Please design the sealing flange of a vacuum chamber's door. Datum: the centre of its sealing face; x across, y up, z toward the operator.

It closes on a fixed flange of 600 x 960 mm. That one holds an 8 mm rubber cord round 500 x 870 mm, and has M16 threads at x ±281, y 0, ±190 and ±380, and at x ±112, y ±462.

In front it carries the door's double wall, stainless 304: two part-cylinders about an upright axis 95 mm behind the sealing face, the inner one of 250 mm inside radius, the outer one of 275 mm outside radius. They are 830 mm high. Hinge halves join its left edge.

Vacuum presses the door home with 44 kN; argon can push it out with 8.7 kN. A hot zone 420 mm across must fit within. Twenty a year.

The face must stay flat for the cord after a lot of welding. I therefore start from thick 304 plate, plasma-cut, mill its edges and opening, and finish the sealing face and bolt holes only after welding. The finished thickness is 20 mm.

The outline matches the fixed flange, 600 x 960 mm. The sealing face is plain: the cord's groove is in the other half, so nothing here collects dirt.

The opening is 430 x 830 mm with 20 mm corners. At the front face the inner wall stands at x = √(250² − 115²) = 222 mm, so a 7 mm ledge remains inside it for the weld. The opening's edge is still 235 mm from the axis, well outside the hot zone's 210 mm.

Fourteen 17.5 mm holes clear the M16 bolts. Each takes 8.7 / 14 = 0.62 kN at most, besides its tightening.

The part in CadQuery (millimetres):

```python
"""Door flange."""

import cadquery as cq


def grid(us, vs):
    return [(u, v) for u in us for v in vs]


def about(middle, half):
    return middle - half, middle + half


CLEAR = {4: 4.5, 5: 5.5, 6: 6.6, 8: 9, 10: 11, 12: 13.5, 16: 17.5}
INSIDE_H = 830
DOOR_FLANGE_T = 20
FLANGE_W = 600
FLANGE_H = 960
FLANGE_R = 3
DOOR_BOLTS = grid(about(0, 281), [190 * k for k in range(-2, 3)]) + grid(about(0, 112), about(0, 462))
DOOR_OPENING = 430
OPENING_R = 20


def slab(size, t, r):
    """A plate standing on the XY plane, its upright edges rounded by r."""
    return cq.Workplane("XY").rect(*size).extrude(t).edges("|Z").fillet(r)


flange = (
    slab((FLANGE_W, FLANGE_H), DOOR_FLANGE_T, FLANGE_R)
    .cut(slab((DOOR_OPENING, INSIDE_H), DOOR_FLANGE_T, OPENING_R))
    .cut(cq.Workplane("XY").pushPoints(DOOR_BOLTS).circle(CLEAR[16] / 2).extrude(DOOR_FLANGE_T))
)

result = flange
```
